Please design the foot for a spraying drone's landing skid. The skid is a painted aluminium tube of 25 mm outside diameter that runs level along the ground. Four feet keep it off stones and concrete and soften the landing.

Each foot sits on a straight stretch of tube at least 51 mm long; beyond that the tube bends at both ends, to a radius of 90 mm, and the foot must be brought on past such bends. The tube should stay at least 5 mm off the ground. The feet must not creep along the tube, and I don't want holes in it here.

The loaded aircraft weighs 72 kg: 177 N on each foot at rest, 706 N if one lands first. Sun, mud and spray chemicals are normal. Yearly need: 2,000.

A plain rubber sleeve does the whole job if it grips by its own stretch. I bore it 24.4 mm for the 25 mm tube, so it is stretched by 2.5 % and needs no screw or glue. Rubber also gives enough to be drawn round the bends.

EPDM stands sun, water and water-based sprays. Oils and the solvents in some concentrates swell it, and 2.5 % of growth would undo its grip, so such spills must be washed off and a foot that has come loose replaced. The foot is pressed in a split mould round a core pin.

It is 48 mm long, inside the 51 mm of straight tube. The outside is 38 mm, which holds the tube 6.5 mm off the ground before the rubber is squeezed. The rubber should be 70 Shore A, about 5.5 MPa. At rest, 177 N then bears on four ribs about 4.5 mm wide, over some 12 mm of each: 0.8 MPa, which squeezes the rubber by about 1 mm and leaves 5.5 mm. If one foot lands first, 706 N squeezes it by about 2.4 mm; for that moment about 4 mm is left, less than your 5 mm but still clear of the ground. To keep your 5 mm then too, the outside (FOOT_D) must grow from the 38 mm drawn here to 42 mm: that puts 8.5 mm of rubber under the tube, and the same squeeze in proportion takes 3.1 mm and leaves 5.4 mm. Four ribs, each 6 mm wide at its root and 3 mm high, stand 8 mm apart. They yield first in a soft landing and leave gaps for mud. Between them 3.8 mm of rubber still covers the tube.

CAD program (CadQuery, mm):

```python
"""Foot."""

import cadquery as cq

FOOT_D = 38
FOOT_BORE = 24.4
FOOT_LENGTH = 48
FOOT_RIBS = 4

rib, root, half = 6, FOOT_D / 2 - 3, FOOT_LENGTH / 2
starts = [-half + k * (FOOT_LENGTH - rib) / (FOOT_RIBS - 1) for k in range(FOOT_RIBS)]
ribs = [p for z in starts for p in ((root, z), (FOOT_D / 2, z + 1), (FOOT_D / 2, z + rib - 1), (root, z + rib))]
bore = [(FOOT_BORE / 2, half), (FOOT_BORE / 2, -half)]

# section (radius, z), with the rib crests rounded
section = cq.Sketch().polygon([bore[-1], *ribs, *bore]).vertices(">X").fillet(1.5)

result = cq.Workplane("XZ").placeSketch(section).revolve(360, (0, 0, 0), (0, 1, 0))
```
